Job: give a rubber lip seal a hard, smooth track on a slow output shaft, and support the motor's cylinder block.

Heights are from the shaft shoulder that it stands on.

- Shaft above the shoulder: 99.85 mm, with an O-ring groove centred at 24 mm.
- Shoulder: two 6 mm holes, 9 mm deep, on a 120 mm circle, for pins 16 mm long.
- Lip seal for a 140 mm track, from 31 to 46 mm, fitted from above after this piece.
- The cylinder block rests on top at 50 mm, held down by springs, and turns with the shaft.
- Hydraulic oil at 3 bar above the seal, gear oil below.
- Up to 95 rpm.

The track must be replaceable without scrapping the shaft. Yearly need: 100.

A lip running in oil wears a groove in soft steel, so the track is hardened and ground. I use C45: it hardens well enough where the lip runs and turns easily.

The neighbours set the ring's main sizes: 100 mm bore, 140 mm outside, 50 mm high. The 20 mm wall leaves room for two blind pin holes in the lower face, each 9 mm deep, so that 16 mm pins sit half in the shaft and half in the sleeve. They only carry the lip's friction, since the cylinder block turns with the shaft.

The bore slides over the shaft with 0.15 mm of play, and the shaft's O-ring closes that path between the two oils. A 2 mm chamfer at the bottom of the bore leads it over the O-ring. Another on the top outer edge opens the seal's lip as it comes down. At 95 rpm the track runs at 0.7 m/s.

The model, in CadQuery:

```python
"""Seal sleeve."""

from math import radians, tan
import cadquery as cq

LEAD = 2
JOURNAL_D = 100
SLEEVE_D, SLEEVE_H, PIN_D, PIN_L, PIN_PCD = 140, 50, 6, 16, 120  # the motor's sprung distributor holds its cylinder block down on the sleeve
POINT = tan(radians(31)) / 2  # of a twist drill, over its diameter
PIN_HOLES = [(PIN_PCD / 2, 0, 0), (-PIN_PCD / 2, 0, 0)]


def drilled(d, depth):
    """A blind hole with its drill point, going up from the origin."""
    return (
        cq.Workplane("XZ")
        .polyline([(0, 0), (d / 2, 0), (d / 2, depth), (0, depth + d * POINT)])
        .close()
        .revolve(360, (0, 0), (0, 1))
    )


sleeve = (
    cq.Workplane("XY")
    .circle(SLEEVE_D / 2)
    .circle(JOURNAL_D / 2)
    .extrude(SLEEVE_H)
    .faces("<Z")
    .edges(cq.selectors.RadiusNthSelector(0))
    .chamfer(LEAD)
    .faces(">Z")
    .edges(cq.selectors.RadiusNthSelector(-1))
    .chamfer(LEAD)
)

pin_hole = drilled(PIN_D, PIN_L / 2 + 1)
for p in PIN_HOLES:
    sleeve = sleeve.cut(pin_hole.translate(p))

result = sleeve
```
